This piece joins a robot's upper arm to its shoulder. It goes onto the shoulder first, bare; the arm tube is slid over it afterwards and must be removable. Heights count from the shoulder's port face.

The port is Ø148, with a centring recess of Ø116, 2 mm deep, twelve M5 threads on Ø126 from 15°, and a 5.2 mm dowel hole on Ø126 at 0°. The tube is Ø114 outside and Ø105 inside for its first 26 mm, and starts at height 10. Twelve countersunk M5 screws cross its wall at height 22, from 15°. A slot in its end, 5.06 mm wide at 0°, takes a 5 mm key at height 14. A rubber cover of Ø148 outside and Ø142 inside grips this piece with a bead 0.8 mm high, between heights 3 and 7. Wires pass through the middle.

It carries 450 N·m of bending at peak. We build 800 a year.

Both joints must be reached with a straight driver, one before the tube is on and one after. That gives a disc with a sleeve. The disc is Ø142 and 10 mm thick, and its screws on Ø126 stand outside the tube: an 8.5 mm head leaves 1.75 mm to the tube's wall.

The sleeve is Ø104.94, 0.06 mm under the tube's bore, and 25 mm long. Its wall is about 8.5 mm, so the cross screws find full threads in it. At 450 N·m the worst one carries 450 / (6 × 0.0525) = 1.4 kN, little for an M5 in shear. A reamed hole takes the key, which sets the arm's angle before any screw is in.

I turn it from thick 6061-T6 tube, since the Ø88 bore would be waste from bar, then drill it. The pilot is 1.6 mm long, so the disc seats on the port's face and not on the recess's floor. A groove down to Ø140 holds the cover's bead.

The part in FreeCAD (millimetres):

```python
"""Root flange."""

import FreeCAD as App
import Part
from FreeCAD import Vector
from math import cos, radians, sin

CLEARANCE = {5: 5.5}
PLAY = 0.06
LEAD, EDGE = 0.5, 0.3  # lead-in chamfer, broken edge
RECESS = 2  # depth of a port's centring recess
HOUSING_RECESS, DOWEL = 116, 5
UPPER_D = 114
UPPER_WALL = 5
TUBE_SEAT = 1
ROOT_D, ROOT_THICK, ROOT_SLEEVE, ROOT_BORE = 142, 10, 25, 88  # under the collar
ROOT_BOLTS = (5, 126, 12)  # size, circle, count
ROOT_SLEEVE_D = UPPER_D - 2 * UPPER_WALL + TUBE_SEAT - PLAY
CROSS_BOLTS, CROSS_LEVEL = (5, UPPER_D, 12), 12  # countersunk screws through the tube into the root flange's sleeve
KEY_LEVEL = 4
COLLAR_BEAD = (3, 7, 0.8)


def polar(circle, count, first=0):
    """Points evenly spaced on a circle of that diameter."""
    return [Vector(circle / 2 * cos(a), circle / 2 * sin(a), 0) for a in (radians(first + 360 * k / count) for k in range(count))]


def contour(corners):
    """A turned outline on the XZ plane.

    A corner is (diameter, z); a third figure chamfers it.
    """
    points, out = [Vector(c[0] / 2, 0, c[1]) for c in corners], []
    for k, corner in enumerate(corners):
        here = points[k]
        if len(corner) == 2:
            out.append(here)
            continue
        back = (points[k - 1] - here).normalize()
        on = (points[(k + 1) % len(points)] - here).normalize()
        out += [here + back * corner[2], here + on * corner[2]]
    return out


def between(bolts):
    """Screws stand half a step off the dowel, which lies on the x axis."""
    return 180 / bolts[2]


def root_flange_outline():
    pilot, (z0, z1, depth) = HOUSING_RECESS - PLAY, COLLAR_BEAD
    groove, top = ROOT_D - 2 * depth - 0.4, ROOT_THICK + ROOT_SLEEVE
    return [(ROOT_BORE, 0.4 - RECESS, LEAD), (pilot, 0.4 - RECESS, LEAD), (pilot, 0), (ROOT_D, 0, EDGE), (ROOT_D, z0 - 0.2), (groove, z0 - 0.2), (groove, z1 + 0.2), (ROOT_D, z1 + 0.2),
            (ROOT_D, ROOT_THICK, 1), (ROOT_SLEEVE_D, ROOT_THICK), (ROOT_SLEEVE_D, top, 1), (ROOT_BORE, top, LEAD)]


def seat_hole(d, spot):
    """A hole through the flange."""
    return Part.makeCylinder(d / 2, ROOT_THICK + 2 * EDGE, spot - Vector(0, 0, EDGE))


def sleeve_hole(d, angle, z):
    """A radial hole through one wall of the sleeve."""
    out = Vector(cos(radians(angle)), sin(radians(angle)), 0)
    wall = (ROOT_SLEEVE_D - ROOT_BORE) / 2 + 2 * EDGE
    return Part.makeCylinder(d / 2, wall, out * (ROOT_BORE / 2 - EDGE) + Vector(0, 0, z), out)


def root_flange_holes():
    size, circle, count = ROOT_BOLTS
    seat = [seat_hole(CLEARANCE[size], spot) for spot in polar(circle, count, between(ROOT_BOLTS))]
    seat.append(seat_hole(DOWEL, Vector(circle / 2, 0, 0)))
    size, circle, count = CROSS_BOLTS
    sleeve = [sleeve_hole(size, between(CROSS_BOLTS) + 360 * k / count, ROOT_THICK + CROSS_LEVEL) for k in range(count)]
    sleeve.append(sleeve_hole(DOWEL, 0, ROOT_THICK + KEY_LEVEL))
    return seat + sleeve


outline = contour(root_flange_outline())
section = Part.Face(Part.makePolygon(outline + outline[:1]))
part = section.revolve(Vector(0, 0, 0), Vector(0, 0, 1), 360)

result = part.cut(root_flange_holes())
Part.show(result)
```
